A rocker at a robot's elbow has to turn on the elbow axis, well out to the side of the lower arm. This part stands on the arm and carries it.

All heights are from the arm's machined face, z = 0.
- Foot: a round recess, 170 mm across and 3 deep, with six M8 threads on a 150 mm circle.
- In the middle of that face are the heads of the reducer's screws. With their washers they fill a circle of 136 mm up to z = 2 and of 132 mm up to z = 12.
- Rocker: two taper roller bearings with 50 mm bores and a thin sealing disc fill z = 103.7 to 148. A shim and a 58 mm end washer, 7 thick, with an M10 × 30 screw set their preload. The rocker's hub turns above z = 106.
- Worst load: 28 kN sideways, acting at z = 85.

The shoulder motor lifts it. Indoors; 300 a year.

The load acts 19 mm below the foot of the bearing journal, so 28 kN bends it there by only 532 N m. In a 50 mm section that is 43 MPa. Aluminium 6061-T6 bears it easily and spares the shoulder motor weight. The part is turned from bar, drilled and anodised.

Its lower part is an upturned cup, 170 mm outside and 134 inside, closed by a 14 mm top. The outside fits the arm's recess, which centres it. The hollow clears the reducer's screw heads, and a relief of 137 mm in the lowest 3 mm clears their washers. The cup ends at 102 mm, 4 mm below the turning hub.

A 58 mm shoulder at 103.7 mm takes the bearings' thrust. The journal ends at 147.5 mm, so a half-millimetre shim just fills the gap to the washer, and a thinner one adds preload. Six long M8 screws go down through the wall, with their heads sunk.

The model, in FreeCAD:

```python
"""Pedestal."""

import math
import FreeCAD as App
import Part
from FreeCAD import Vector


def polar(radius, angle):
    return radius * math.cos(math.radians(angle)), radius * math.sin(math.radians(angle))


def spread(count, first=0):
    return [first + 360 * k / count for k in range(count)]


def circle(diameter, angles):
    return [polar(diameter / 2, a) for a in angles]


PLAY = 0.04
PITCHES = {3: 0.5, 4: 0.7, 5: 0.8, 6: 1, 8: 1.25, 10: 1.5, 12: 1.75, 16: 2}
TAP_DRILLS = {3: 2.5, 4: 3.3, 5: 4.2, 6: 5, 8: 6.8, 10: 8.5, 12: 10.2, 16: 14}
CLEARANCES = {3: 3.4, 4: 4.5, 5: 5.5, 6: 6.6, 8: 9, 10: 11, 12: 13.5, 16: 17.5}
COUNTERBORES = {6: 11, 8: 14, 10: 18, 12: 20}
HUB_BEARING_BORE, HUB_BEARING_WIDTH = 50, 20  # tapered roller bearing 32010X 50x80x20
ROD_PLANE = 212
EYE = (70, 48)
EYE_GAP = 4
OUTER_BOSS = ROD_PLANE + EYE[1] / 2 + EYE_GAP  # the rocker hub's face toward the arm; like HEAD_FLOOR, it is measured from the robot's middle plane
HUB_LIP, HUB_START, HUB_SHIM, HUB_SEAL = (72, 4), -2, (12.2, 18, 0.5), 0.3
HUB_STACK = 2 * HUB_BEARING_WIDTH + HUB_LIP[1]
HUB_WASHER, HUB_WASHER_SCREW = (58, 7), (10, 30)  # screws: size, length
HEAD_FLOOR = 134
PEDESTAL, PEDESTAL_TOP, PEDESTAL_LID, PEDESTAL_HOLES, PEDESTAL_SCREW = (170, 134), 236, 14, circle(150, spread(6, 30)), (8, 100)
PEDESTAL_RELIEF = (137, 3)  # room for the washers


def revolved(corners):
    """A round body about z from corners (radius, z)."""
    points = [Vector(r, 0, z) for r, z in corners]
    face = Part.Face(Part.makePolygon(points + points[:1]))
    return face.revolve(Vector(0, 0, 0), Vector(0, 0, 1), 360)


def broken(corners):
    """A turned profile, with the corners (radius, z, size) chamfered."""
    out = []
    for k, c in enumerate(corners):
        p = Vector(c[0], c[1], 0)
        if len(c) > 2:
            for n in (corners[k - 1], corners[(k + 1) % len(corners)]):
                q = p + (Vector(n[0], n[1], 0) - p).normalize() * c[2]
                out.append((round(q.x, 3), round(q.y, 3)))
        else:
            out.append((round(p.x, 3), round(p.y, 3)))
    return out


def thread_depth(screw, grip):
    size, length = screw
    return math.ceil(length - grip + 2 * PITCHES[size])


def pilot_depth(size, depth):
    return math.ceil(depth + 2 * PITCHES[size])


def tapped(shape, z, points, size, depth):
    """Coarse threads to depth; the tap drill goes two pitches deeper."""
    core, deep = TAP_DRILLS[size] / 2, pilot_depth(size, depth)
    tool = revolved([(0, 0), (size / 2, 0), (size / 2, -depth), (core, -depth), (core, -deep), (0, -deep - 0.364 * core)])
    return shape.cut([tool.translated(Vector(x, y, z)) for x, y in points])


def counterbored(shape, z, points, size, depth, height):
    """Screw holes: z is where the heads bear, and the counterbore rises by height."""
    r, head = CLEARANCES[size] / 2, COUNTERBORES[size] / 2
    tool = revolved([(0, -depth), (r, -depth), (r, 0), (head, 0), (head, height), (0, height)])
    return shape.cut([tool.translated(Vector(x, y, z)) for x, y in points])


def shaft(diameter):
    return (diameter - PLAY) / 2


JOURNAL = OUTER_BOSS + HUB_START - HUB_SEAL - HEAD_FLOOR
JOURNAL_END = JOURNAL + HUB_SEAL + HUB_STACK - HUB_SHIM[2]
CUP_HEIGHT = PEDESTAL_TOP - HEAD_FLOOR
PEDESTAL_PROFILE = broken([(0, CUP_HEIGHT - PEDESTAL_LID), (PEDESTAL[1] / 2, CUP_HEIGHT - PEDESTAL_LID), (PEDESTAL[1] / 2, PEDESTAL_RELIEF[1]), (PEDESTAL_RELIEF[0] / 2, PEDESTAL_RELIEF[1]),
                           (PEDESTAL_RELIEF[0] / 2, 0, 0.5), (shaft(PEDESTAL[0]) - 0.02, 0, 0.5), (shaft(PEDESTAL[0]) - 0.02, CUP_HEIGHT, 1),
                           (HUB_WASHER[0] / 2, CUP_HEIGHT), (HUB_WASHER[0] / 2, JOURNAL, 0.5), (HUB_BEARING_BORE / 2, JOURNAL), (HUB_BEARING_BORE / 2, JOURNAL_END, 1), (0, JOURNAL_END)])

pedestal = revolved(PEDESTAL_PROFILE)
pedestal = counterbored(pedestal, CUP_HEIGHT - 16, PEDESTAL_HOLES, PEDESTAL_SCREW[0], CUP_HEIGHT, 16)
pedestal = tapped(pedestal, JOURNAL_END, [(0, 0)], HUB_WASHER_SCREW[0], thread_depth(HUB_WASHER_SCREW, HUB_WASHER[1]))

result = pedestal
Part.show(result)
```
